Please design the flexible body of an oval vacuum cup for oily, curved sheet panels.

Datum: middle of its top face, z up, x lengthways. A finished metal insert sits in it. Its oval plate, 107 x 34 x 3 mm, has its top at z = -1.5, holes of 11 mm at x = ±18.5 and 14 mm at x = ±42, and a 14 mm collar down to z = -7. Two 3 mm pegs stand 1.2 mm out of its underside at x, y = (29.3, 8) and (-29.3, -8), with pits of the same size above them. A 12 mm stem with an 8 mm bore runs through the collar to z = -8.5. Its 17 mm shoulder sits on the plate, its 21.6 mm foot on the top face.

At -0.6 bar the body must lift 165 N, shorten by at least 14 mm and keep thin sheet flat. Aim for 355 N of pull-off and 473 N sideways. It seals on R80 across and R250 along, within 165 x 85 mm, and reaches no lower than z = -40. No silicone. 12,000 a year.

Oil and the ban on silicone lead to nitrile rubber, 60 Shore A, moulded and vulcanised round the insert so that the bond seals the joint.

The waist opens to 104 x 33 mm, about 3,220 mm², which gives 193 N. One fold above a conical lip gives 16.5 mm of stroke and ends at z = -33. The wall is about 1.7 mm thick beside the crest, where it must hinge, and 4 mm at the waist, which must not cave in.

A solid support, 100 x 29 mm, hangs under the plate and passes the waist with 2.1 mm to spare. Its notched studs stop the stroke, cut through the oil and hold thin sheet flat. A round bead seals the rim; inside it lie an oil groove and 42 tread ribs.

Four blind holes of 7.2 mm are left by the pins that carry the insert in the mould. Pull-off is estimated at only 250 to 320 N; side grip and sealing on the curves need tests.

The part in build123d (millimetres):

```python
"""Cup body. Its origin is the middle of the head's top, where the connector seats."""

import functools
import math
from build123d import *

HEIGHT = 47.5
STROKE = 16.5
CENTRES = 71
HALF = CENTRES / 2
SEAL_R = 35.05
BEAD_R = 1
SUPPORT_R = 14.5
HEAD_R = 21
HEAD_TOP = 33
RIM_BOTTOM = 29.2
NECK_R = 20.3
NECK_BOTTOM = 25.5
FOLD_R, FOLD_NOSE = 26.7, 2
CREST_L, CREST_B = 126, 67
CREST_Z, CREST_T, CREST_EDGE = 17, 2.5, 1.1
CREST_BLEND, CREST_BLEND_R = 3, 27.3
WAIST_OUT = (20, 10.3)  # makes the waist a ring 4 thick, which keeps the long sides from caving in under the support
WAIST_IN = (15.6, 10.2)
FOLD_IN = (25.5, 17)
ROOT_IN = (SUPPORT_R, 27)  # the upper fold grows to 3 at its root in the solid head, and holds the crest out
HEAD_EDGE, STEP_BLEND, NECK_BLEND = 0.5, 0.3, 2
CREASE_BLEND, WAIST_BLEND, ROOT_BLEND = 0.8, 1, 1.2
SEAM_W, SEAM_H = 0.4, 0.15
DATE_X, DATE_D, DATE_DEPTH = 27, 8, 0.2
LIP_FACE = (34.5, 1)
LIP_BACK = (32.3, 3.6)
RING_R, RING_TOP, RING_EDGE = 33.8, 4.3, 0.8
BACK_RIB_W, BACK_RIB_KNEE, BACK_RIB_FOOT = 4.8, (25.5, 8.8), (32.8, 3.9)
BACK_RIBS_SIDE, BACK_RIBS_END, BACK_RIB_EDGE = 7, 5, 0.6
ARCH_CHORD, ARCH_R, ARCH_RISE = 63, 26.6, 0.2
GROOVE_R, GROOVE_W, GROOVE_DEPTH = 32.1, 1, 0.4
BRANCH_R = 23.5
BRANCH_GAPS = (3, 8, 12, 16, 20)  # channels that a branch enters, counted along one side and round one end
TREAD_W, TREAD_H, TREAD_CORNER = 3.6, 1.3, 1
TREAD_START, TREAD_NOTCH, TREAD_END = 17.7, 21.8, 28.5
TREADS_SIDE, TREADS_END = 12, 9
LEAD_IN = 1.5
STUD_W, STUD_H, STUD_DRAFT, STUD_EDGE = 3.5, 2.8, 5, 0.4
FLOOR = STROKE + STUD_H
NOTCH_W, NOTCH_DEPTH, NOTCH_ANGLE = 1, 1.5, 35
SPINE_START, SPINE_NOTCH, SPINE_PITCH, SPINE_NOTCHES = 9.3, 13.8, 5.3, 7
ROWS, ROW_PITCH, ROW_START, ROW_NOTCHES = 7, 7.6, 4, (7.4, 11)
FAN_ANGLE, FAN_START, FAN_NOTCH = 45, 6.5, 10.8
PIP_ANGLES, PIP_START, PIP_W = (22.5, 67.5), 10.2, 2.4
RECESS_D, RECESS_TOP = 17, 25
PIN_X, PIN_Y, PIN_D = 29.3, 8, 7.2
SKIN = 1.5  # rubber over the plate
PLATE_L, PLATE_W, PLATE_T = 107, 34, 3  # reaches over the root of the upper fold all round
PLATE_TOP = HEAD_TOP - SKIN
PLATE_Z = PLATE_TOP - PLATE_T
KEY_HOLES = ((18.5, 11), (42, 14))  # x and diameter of the holes that the rubber keys into
BOSS_BORE, BOSS_H, BOSS_MOUTH_D = 11, 2.5, 12.6  # a collar drawn down and tapped for the stem
PEG_D, PEG_H = 3, 1.2  # half-sheared pegs, which clock the plate on the mould's pins and leave no hole through it
PEGS = ((PIN_X, PIN_Y), (-PIN_X, -PIN_Y))
COLLAR_D, EDGE = 21.6, 0.3
TIP_D, TIP_Z = 10, 24.5
STEM_D = 12
SHOULDER_D = 17  # seats on the plate
MID_WALL = [(SEAL_R, BEAD_R), (LIP_BACK[0], LIP_BACK[1] - 0.5), (WAIST_OUT[0] - 0.7, WAIST_IN[1]), (FOLD_R - 0.7, CREST_Z),
            (NECK_R - 1, NECK_BOTTOM - 0.7), (NECK_R - 1, PLATE_TOP + SKIN / 2)]


def profile(corners):
    """A section in the YZ plane from corners (r, z) or (r, z, fillet radius)."""
    with BuildSketch(Plane.YZ) as cut:
        Polygon(*[corner[:2] for corner in corners], align=None)
        for r, z, radius in (corner for corner in corners if len(corner) == 3):
            fillet(cut.vertices().sort_by_distance((r, z, 0))[0], radius)
    return cut.sketch


def round_the_oval(cut, centres=CENTRES):
    """A section run along both straight sides and round both ends."""
    with BuildPart() as half:
        extrude(cut, amount=centres / 2, both=True)
        revolve(Pos(centres / 2, 0, 0) * cut, Axis((centres / 2, 0, 0), (0, 0, -1)), 180)
    with BuildPart() as ring:
        with PolarLocations(0, 2):
            add(half.part)
    return ring.part


def within(band, plan):
    """What a plan outline keeps of a band that runs round the oval."""
    with BuildPart() as kept:
        extrude(plan, amount=HEAD_TOP, dir=(0, 0, 1))
        add(band, mode=Mode.INTERSECT)
    return kept.part


def spokes(side, end):
    """Places evenly along one side and round one end, each with its x pointing outward."""
    along = [Location((-HALF + k * CENTRES / (side - 1), 0), 90) for k in range(side)]
    return along + [Location((HALF, 0), 90 - (k + 1) * 180 / (end + 1)) for k in range(end)]


def all_round(places):
    """Those places, and the same turned by half a turn."""
    return places + [Rot(0, 0, 180) * place for place in places]


def bar(start, end, width):
    return [(start, -width / 2), (end, -width / 2), (end, width / 2), (start, width / 2)]


def chevron(r, width):
    """A V-notch across a rib of that width, with its point outward at r."""
    side = width / 2 + 0.2
    back = side * math.tan(math.radians(NOTCH_ANGLE))
    gap = NOTCH_W / 2 / math.cos(math.radians(NOTCH_ANGLE))
    return [(r - gap, 0), (r - gap - back, -side), (r + gap - back, -side), (r + gap, 0), (r + gap - back, side), (r - gap - back, side)]


def on_line(a, b, r):
    return a[1] + (b[1] - a[1]) * (r - a[0]) / (b[0] - a[0])


def lip_face(r, depth):
    """The point that lies so deep under the working face of the lip."""
    return r, on_line(LIP_FACE, WAIST_IN, r) + depth


def lip_back(r, depth):
    """The point that lies so deep under the back of the lip."""
    return r, on_line(LIP_BACK, WAIST_OUT, r) - depth


def wall_section():
    """Down the outside over head, neck, fold, waist and lip to the sealing bead, then up the inside to the support."""
    wall = profile([
        (0, HEAD_TOP), (HEAD_R, HEAD_TOP, HEAD_EDGE), (HEAD_R, RIM_BOTTOM, STEP_BLEND), (NECK_R, RIM_BOTTOM, STEP_BLEND),
        (NECK_R, NECK_BOTTOM, NECK_BLEND), (FOLD_R, CREST_Z + FOLD_NOSE / 2), (FOLD_R, CREST_Z - FOLD_NOSE / 2), (*WAIST_OUT, CREASE_BLEND),
        LIP_BACK, (LIP_BACK[0], RING_TOP, STEP_BLEND), (RING_R, RING_TOP, RING_EDGE), (SEAL_R + STEP_BLEND, BEAD_R), LIP_FACE,
        (*WAIST_IN, WAIST_BLEND), (*FOLD_IN, CREASE_BLEND), (*ROOT_IN, ROOT_BLEND), (SUPPORT_R, FLOOR), (0, FLOOR)])
    with BuildSketch(Plane.YZ) as cut:
        add(Plane.YZ.to_local_coords(wall))
        with Locations((SEAL_R, BEAD_R)):
            Circle(BEAD_R)
    return cut.sketch


def inside_of_wall():
    """All that lies within the middle of the wall."""
    return round_the_oval(profile([(0, BEAD_R), *MID_WALL, (0, MID_WALL[-1][1])]))


def crest_flange():
    """The flat rim that stiffens the fold along its sides and runs out toward the tips, with a blend above and below."""
    upper = [(CREST_B / 2, CREST_T / 2, CREST_EDGE), (CREST_BLEND_R, CREST_T / 2, CREST_BLEND),
             (CREST_BLEND_R - CREST_BLEND, (CREST_T + CREST_BLEND) / 2), (0, (CREST_T + CREST_BLEND) / 2)]
    cut = profile([(r, CREST_Z + way * z, *radius) for way in (1, -1) for r, z, *radius in upper[::way]][::-1])
    with BuildPart() as flange:
        add(round_the_oval(cut, CREST_L - CREST_B))
        add(inside_of_wall(), mode=Mode.SUBTRACT)
    return flange.part


def back_section(rise):
    """The section of the stiffeners on the back of the lip: flat near the waist, then sloping down to the rim's ring."""
    inner = WAIST_OUT[0] + 2
    (knee_r, knee_z), (foot_r, foot_z) = BACK_RIB_KNEE, BACK_RIB_FOOT
    return profile([lip_back(foot_r, 0.6), lip_back(inner, 1.2), (inner, knee_z + rise), (knee_r, knee_z + rise, RING_EDGE),
                    (foot_r, foot_z + rise)])


def back_ribs():
    with BuildPart() as rib:
        extrude(Rot(0, 0, -90) * back_section(0), amount=BACK_RIB_W / 2, both=True)
        ridge = [face for face in rib.faces() if face.normal_at().Z > 0.5]
        fillet([edge for face in ridge for edge in face.edges() if abs(edge.center().Y) > BACK_RIB_EDGE], BACK_RIB_EDGE)
    with BuildPart() as ribs:
        with Locations(*all_round(spokes(BACK_RIBS_SIDE, BACK_RIBS_END))):
            add(rib.part)
    return ribs.part


def arches():
    """An arched pad on each straight side keeps the lip from folding under."""
    left, right = (-ARCH_CHORD / 2, LIP_BACK[0] + 0.3), (ARCH_CHORD / 2, LIP_BACK[0] + 0.3)
    with BuildSketch() as plan:
        with BuildLine():
            ThreePointArc(left, (0, ARCH_R), right)
            Line(left, right)
        make_face()
        mirror(about=Plane.XZ)
    return within(round_the_oval(back_section(ARCH_RISE)), plan.sketch)


def parting_seam(skin):
    """The fine ridge where the two slides of the mould meet, down the middle of each long side."""
    cut = section(skin, Plane.YZ, mode=Mode.PRIVATE)
    with BuildPart() as seam:
        with BuildSketch(Plane.YZ):
            add(Plane.YZ.to_local_coords(cut))
            offset(amount=SEAM_H)
            Polygon(*MID_WALL, (2 * SEAL_R, MID_WALL[-1][1]), (2 * SEAL_R, BEAD_R), align=None, mode=Mode.INTERSECT)
            with Locations((0, 1.5 * BEAD_R)):
                Rectangle(4 * SEAL_R, HEIGHT, align=(Align.CENTER, Align.MAX), mode=Mode.SUBTRACT)
        extrude(amount=SEAM_W / 2, both=True)
        mirror(about=Plane.XZ)
    return seam.part


def tread():
    """Wedge ribs on the face of the lip, each parted by a V-notch from the block at its inner end."""
    band = round_the_oval(profile([lip_face(TREAD_START, 0.5), (*lip_face(TREAD_START, -TREAD_H), 0.4), lip_face(TREAD_NOTCH, -0.8 * TREAD_H),
                                   lip_face(TREAD_END, -0.1), lip_face(TREAD_END, 0.5)]))
    with BuildSketch() as plan:
        with Locations(*all_round(spokes(TREADS_SIDE, TREADS_END))):
            with Locations((TREAD_START - 0.3, 0)):
                RectangleRounded(SEAL_R - TREAD_START, TREAD_W, TREAD_CORNER, align=(Align.MIN, Align.CENTER))
            Polygon(*chevron(TREAD_NOTCH, TREAD_W), align=None, mode=Mode.SUBTRACT)
    return within(band, plan.sketch)


def oil_groove():
    """The sharp-edged groove inside the bead, and its branches to the channels between the tread ribs."""
    inner, outer = BRANCH_R - 1, GROOVE_R + GROOVE_W
    band = round_the_oval(profile([lip_face(inner, GROOVE_DEPTH), lip_face(inner, -0.3), lip_face(outer, -0.3), lip_face(outer, GROOVE_DEPTH)]))
    channels = spokes(2 * TREADS_SIDE - 1, 2 * TREADS_END + 1)[1::2]
    with BuildSketch() as plan:
        SlotCenterToCenter(CENTRES, 2 * GROOVE_R + GROOVE_W)
        SlotCenterToCenter(CENTRES, 2 * GROOVE_R - GROOVE_W, mode=Mode.SUBTRACT)
        with Locations(*all_round([channels[k] for k in BRANCH_GAPS])):
            Polygon(*bar(BRANCH_R, GROOVE_R, GROOVE_W), align=None)
    return within(band, plan.sketch)


def stud_rib(start, end, width, corner):
    """One rib of the support, with drafted flanks and a rounded crown."""
    with BuildPart() as rib:
        with BuildSketch(Plane.XY.offset(STROKE)), Locations((start, 0)):
            RectangleRounded(end - start, width, corner, align=(Align.MIN, Align.CENTER))
        extrude(amount=STUD_H, taper=-STUD_DRAFT)
        fillet(rib.edges().group_by(Axis.Z)[0], STUD_EDGE)
    return rib.part


def studs():
    """A spine, cross rows and a fan at each end, cut into chevron studs whose edges bite through the oil film."""
    spine = all_round([Location()])
    rows = all_round([Location((x, 0), 90) for x in (-HALF, *((k - ROWS // 2) * ROW_PITCH for k in range(ROWS)), HALF)])
    fans = all_round([Location((HALF, 0), way * FAN_ANGLE) for way in (1, -1)])
    pips = all_round([Location((HALF, 0), way * angle) for angle in PIP_ANGLES for way in (1, -1)])
    beyond, notch_span = SUPPORT_R + STUD_W, STUD_W + STUD_EDGE
    with BuildPart() as field:
        for places, rib in ((spine, stud_rib(SPINE_START / 2, HALF + beyond, STUD_W, 2 * STUD_EDGE)),
                            (rows, stud_rib(ROW_START, beyond, STUD_W, 2 * STUD_EDGE)),
                            (fans, stud_rib(FAN_START, beyond, STUD_W, STUD_W / 2 - EDGE)),
                            (pips, stud_rib(PIP_START, beyond, PIP_W, PIP_W / 2 - EDGE))):
            with Locations(*places):
                add(rib)
        add(round_the_oval(profile([(SUPPORT_R - 2 * LEAD_IN, STROKE - STUD_H), (beyond + 1, STROKE - STUD_H), (beyond + 1, FLOOR + STUD_H),
                                    (SUPPORT_R + LEAD_IN, FLOOR + STUD_H)])), mode=Mode.SUBTRACT)
        with BuildSketch(Plane.XY.offset(STROKE)):
            Circle(SPINE_START)
        extrude(amount=STUD_H, mode=Mode.SUBTRACT)
        with BuildSketch(Plane.XY.offset(STROKE)):
            with Locations(*spine), Locations(*[(k * SPINE_PITCH, 0) for k in range(SPINE_NOTCHES)]):
                Polygon(*chevron(SPINE_NOTCH, notch_span), align=None)
            with Locations(*[row for row in rows if abs(row.position.X) > STUD_W]):
                Polygon(*chevron(ROW_NOTCHES[0], notch_span), align=None)
            with Locations(*rows):
                Polygon(*chevron(ROW_NOTCHES[1], notch_span), align=None)
            with Locations(*fans):
                Polygon(*chevron(FAN_NOTCH, notch_span), align=None)
        extrude(amount=NOTCH_DEPTH, mode=Mode.SUBTRACT)
    return field.part


def stem_outline():
    """Radius and height along the insert's stem from its tip to the foot. The tip's cone centres it in the mould."""
    return [(TIP_D / 2, TIP_Z), (STEM_D / 2, TIP_Z + (STEM_D - TIP_D) / 2), (STEM_D / 2, PLATE_TOP), (SHOULDER_D / 2, PLATE_TOP),
            (SHOULDER_D / 2, HEAD_TOP), (COLLAR_D / 2, HEAD_TOP)]


@functools.cache
def rubber_form():
    """The rubber as the mould's faces shape it, standing on its lip, without the room of the metal pieces."""
    with BuildPart() as form:
        add(round_the_oval(wall_section()))
        add(crest_flange())
        add(back_ribs())
        add(arches())
        add(parting_seam(form.part))
        add(tread())
        add(oil_groove(), mode=Mode.SUBTRACT)
        add(studs())
        # The recess keeps the metal tip clear of the sheet
        with BuildSketch(Plane.XY.offset(FLOOR)):
            Circle(RECESS_D / 2)
        extrude(amount=RECESS_TOP - FLOOR, mode=Mode.SUBTRACT)
        # Blank seat of the date stamp
        with BuildSketch(Plane.XY.offset(HEAD_TOP)):
            with Locations((DATE_X, 0)):
                Circle(DATE_D / 2)
        extrude(amount=-DATE_DEPTH, mode=Mode.SUBTRACT)
    return form.part


def pins(top):
    """The four pins that carry the plate in the mould, and leave the blind holes in the support."""
    with BuildPart() as posts:
        with BuildSketch(Plane.XY.offset(STROKE)):
            with GridLocations(2 * PIN_X, 2 * PIN_Y, 2, 2):
                Circle(PIN_D / 2)
        extrude(amount=top - STROKE)
    return posts.part


def stem_room():
    """What the stem takes up in the rubber and in the plate's collar."""
    with BuildPart() as room:
        with BuildSketch(Plane.XZ):
            Polygon((0, TIP_Z), *stem_outline()[:-1], (0, HEAD_TOP), align=None)
        revolve(axis=Axis.Z)
        with BuildSketch(Plane.XY.offset(PLATE_TOP)):
            Circle(BOSS_MOUTH_D / 2)
        extrude(amount=-PLATE_T)
    return room.part


@functools.cache
def make_reinforcing_plate():
    with BuildPart() as plate:
        with BuildSketch():
            SlotOverall(PLATE_L, PLATE_W)
            for x, diameter in KEY_HOLES:
                with GridLocations(2 * x, 0, 2, 1):
                    Circle(diameter / 2, mode=Mode.SUBTRACT)
        extrude(amount=PLATE_T)
        # Collar with the thread for the stem, and a lead-in
        with BuildSketch():
            Circle((BOSS_BORE + PLATE_T) / 2)
        extrude(amount=-BOSS_H)
        with Locations((0, 0, PLATE_T)):
            CounterSinkHole(STEM_D / 2, BOSS_MOUTH_D / 2, counter_sink_angle=90)
        # Pegs below, and their pits above
        for level, mode in ((0, Mode.ADD), (PLATE_T, Mode.SUBTRACT)):
            with BuildSketch(Plane.XY.offset(level)), Locations(*PEGS):
                Circle(PEG_D / 2)
            extrude(amount=-PEG_H, mode=mode)
    return plate.part


with BuildPart() as body:
    with Locations((0, 0, -HEAD_TOP)):
        add(rubber_form())
        add(pins(PLATE_Z), mode=Mode.SUBTRACT)
        add(stem_room(), mode=Mode.SUBTRACT)
        with Locations((0, 0, PLATE_Z)):
            add(make_reinforcing_plate(), mode=Mode.SUBTRACT)

result = body.part
```
